One shaft links motor, brake and gear in a robot joint, at 3,000 rpm and up to 0.8 N m. Heights are from its rear end.

- Encoder carrier: M10 × 0.75 thread from 0 to 5 mm, then a 10 mm ground seat to 8.5 mm. It clamps the next two parts.
- Brake hub: 10 mm bore, 8.5 to 15 mm, 3 mm key.
- Rear bearing: 12 mm bore, 15 to 21 mm.
- Rotor hub: 16 mm bore, pressed on from the front, 32 to 38.5 mm.
- Rubber lip seal for 15 mm, within 42 to 49 mm; it is lowered over the front end. Grease lies in front of it.
- Wave generator: 10 mm bore, 55 to 66 mm, 3 mm key, circlip.
- Front bearing: 8 mm bore, 67.8 to 72.8 mm.
- A 4 mm rod passes through the middle. Its bearing, 7 mm outside, is bonded in at 4 to 6.5 mm. Its holder's 5.4 mm nose enters the front down to 69.5 mm.

Make 1,000 a year.

Many parts sit on this shaft and a rod runs through it, so the wall under the keyways governs. The bore is 4.6 mm, 0.3 mm clear of the rod a side. Keyways 1.8 mm deep leave 0.9 mm under them. If only the 6.4 mm tube inside the keyway carried 0.8 N m, its shear stress would be about 21 MPa, far below what 42CrMo4 bears.

The shaft is turned, its seats are ground between centres, and small undercuts free the wheel at the shoulders. The seal's land is induction hardened and ground against wear by the lip.

Diameters fall toward both ends from an 18 mm collar, which stops the rotor hub. The hub's seat is 16.02 mm and the seal's land 15 mm, so the hub passes the land without scoring it. In front of the land, a 3 mm cone down to 13 mm opens the seal's lip. The front mouth is 6 mm wide, for the rod holder's nose. Overall length is 72.5 mm.

The part in build123d (millimetres):

```python
"""Motor shaft. Hollow, for the sensing rod, and hard and ground under the seal's lip.

The solid stands with its rear end on z = 0. The Z_ heights count from the joint's rear face, 11 mm further back (Z_SHAFT).
"""

import math
from build123d import *

EDGE = 0.3  # broken edges and seams
LEAD = 0.5  # lead-in chamfers
FLOAT = 0.01  # play of a ball bearing's outer ring in its seat: G6
TIGHT = 0.02  # interference of a press fit, reamed or ground
SNUG = 0.005  # interference of a ball bearing's ring on its ground seat: k5
DRILL_POINT = 140
Z_CUP_FLOOR = 26
Z_CAM_HUB = 66
Z_CAM_CLIP = 77
SHAFT_SEAL = (15, 26, 7)  # shaft, outside, width
SEAL_NOSE = (13, 3)  # the shaft's cone that opens the lip: small end, length
Z_STACK = 36
STACK = 10
ROTOR_OVERHANG = 2
HUB_FLANGE = 1.5
Z_HUB_WEB = 43
Z_ROTOR_TOP = Z_STACK + STACK + ROTOR_OVERHANG
Z_HUB_TOP = Z_ROTOR_TOP + HUB_FLANGE
REAR_BEARING = (12, 24, 6, 15.8)  # 6901
FRONT_BEARING = (8, 16, 5, 10.6)  # 688
ROD_BEARING = (4, 7, 2.5, 4.8)  # MR74
Z_REAR_BEARING = Z_CUP_FLOOR  # the bearing's rear face is level with the floor of the housing's cup
Z_FRONT_BEARING = 78.8
Z_REAR_SHOULDER = Z_REAR_BEARING + REAR_BEARING[2]
Z_ROD_BEARING = 15
SHAFT_CLIP = (9.6, 1.1, 1)  # DIN 471 10: groove, its width, ring
Z_SHAFT = 11
Z_SHAFT_TOP = 83.5
SHAFT_BORE = 4.6
SHAFT_MOUTH = (6, 3.5)  # round the rod hub's nose: diameter, depth
SHAFT_D = SHAFT_SEAL[0]
SEAT_D = 10  # h6, for the keyed hubs and the encoder carrier
HUB_SEAT_D = 16
COLLAR_D = 18
COLLAR = 2
UNDERCUT = (0.9, 0.2)  # width and depth, where a ground seat meets its shoulder
KEY = 3  # DIN 6885 A 3 x 3
KEYWAY_DEPTH = 1.8
CAM_KEY_L = 8
BRAKE_KEY_L = 6
Z_CAM_KEY = 72
Z_BRAKE_KEY = 22.7


def outline(origin, *corners):
    """A turned outline as (diameter, z) about the piece's origin, from corners (diameter, height) or (diameter, height, chamfer)."""
    points = []
    for k, (d, z, *chamfered) in enumerate(corners):
        for other in (corners[k - 1], corners[(k + 1) % len(corners)]) if chamfered else ():
            share = chamfered[0] / math.hypot((other[0] - d) / 2, other[1] - z)
            points.append((d + (other[0] - d) * share, z + (other[1] - z) * share - origin))
        if not chamfered:
            points.append((d, z - origin))
    return points


def half_section(points):
    """The sketch that is revolved about z."""
    return Plane.XZ * Face(Wire.make_polygon([(d / 2, z) for d, z in points]))


def ring_section(bore, outside, z, height, chamfered=0):
    broken = (chamfered,) if chamfered else ()
    return half_section(outline(0, (bore, z), (outside, z, *broken), (outside, z + height, *broken), (bore, z + height)))


FRONT_JOURNAL_D = FRONT_BEARING[0] + SNUG
REAR_JOURNAL_D = REAR_BEARING[0] + SNUG
ROD_SEAT_D = ROD_BEARING[1] + FLOAT
Z_ROD_SEAT = Z_ROD_BEARING + ROD_BEARING[2]
Z_SEAL_LAND = (Z_HUB_TOP + LEAD, Z_CAM_HUB - SEAL_NOSE[1])
Z_SHAFT_MOUTH = Z_SHAFT_TOP - SHAFT_MOUTH[1]
SHAFT_OUTLINE = outline(
    Z_SHAFT,
    (SHAFT_MOUTH[0], Z_SHAFT_TOP, EDGE), (FRONT_JOURNAL_D, Z_SHAFT_TOP, EDGE), (FRONT_JOURNAL_D, Z_FRONT_BEARING), (SEAT_D, Z_FRONT_BEARING, 0.2),
    (SEAT_D, Z_CAM_HUB), (SEAL_NOSE[0], Z_CAM_HUB), (SHAFT_D, Z_SEAL_LAND[1]), (SHAFT_D, Z_SEAL_LAND[0]), (HUB_SEAT_D + TIGHT, Z_HUB_TOP - LEAD), (HUB_SEAT_D + TIGHT, Z_HUB_WEB),
    (COLLAR_D, Z_HUB_WEB), (COLLAR_D, Z_HUB_WEB - COLLAR, EDGE), (SHAFT_D, Z_HUB_WEB - COLLAR), (SHAFT_D, Z_REAR_SHOULDER, 0.2), (REAR_JOURNAL_D, Z_REAR_SHOULDER),
    (REAR_JOURNAL_D, Z_REAR_BEARING + EDGE, EDGE), (SEAT_D, Z_REAR_BEARING + EDGE), (SEAT_D, Z_SHAFT, LEAD),
    (ROD_SEAT_D, Z_SHAFT, EDGE), (ROD_SEAT_D, Z_ROD_SEAT), (SHAFT_BORE + 1, Z_ROD_SEAT), (SHAFT_BORE, Z_ROD_SEAT + LEAD),
    (SHAFT_BORE, Z_SHAFT_MOUTH - (SHAFT_MOUTH[0] - SHAFT_BORE) / 2 / math.tan(math.radians(DRILL_POINT / 2))), (SHAFT_MOUTH[0], Z_SHAFT_MOUTH))
KEYWAYS = ((Z_CAM_KEY, CAM_KEY_L), (Z_BRAKE_KEY, BRAKE_KEY_L))


def undercut(d, z):
    """A groove as (floor diameter, seat diameter, lower height, width)."""
    return (d - 2 * UNDERCUT[1], d, z, UNDERCUT[0])


FRONT_GROOVES = [undercut(FRONT_JOURNAL_D, Z_FRONT_BEARING), undercut(SEAT_D, Z_CAM_HUB), undercut(HUB_SEAT_D + TIGHT, Z_HUB_WEB)]
REAR_GROOVES = [undercut(SEAT_D, Z_REAR_BEARING + EDGE - UNDERCUT[0]), undercut(REAR_JOURNAL_D, Z_REAR_SHOULDER - UNDERCUT[0])]
CLIP_GROOVE = (SHAFT_CLIP[0], SEAT_D, Z_CAM_CLIP, SHAFT_CLIP[1])  # it begins at the hub's end, so its spare width is the ring's end room

with BuildPart() as shaft:
    revolve(half_section(SHAFT_OUTLINE), Axis.Z)
    for floor, seat, z, width in (*FRONT_GROOVES, CLIP_GROOVE, *REAR_GROOVES):
        revolve(ring_section(floor, seat, z - Z_SHAFT, width), Axis.Z, mode=Mode.SUBTRACT)
    with BuildSketch(Plane.YZ.offset(SEAT_D / 2 - KEYWAY_DEPTH)):
        for z, length in KEYWAYS:
            with Locations((0, z - Z_SHAFT)):
                SlotOverall(length, KEY, rotation=90)
    extrude(amount=KEY, mode=Mode.SUBTRACT)

result = shaft.part
```
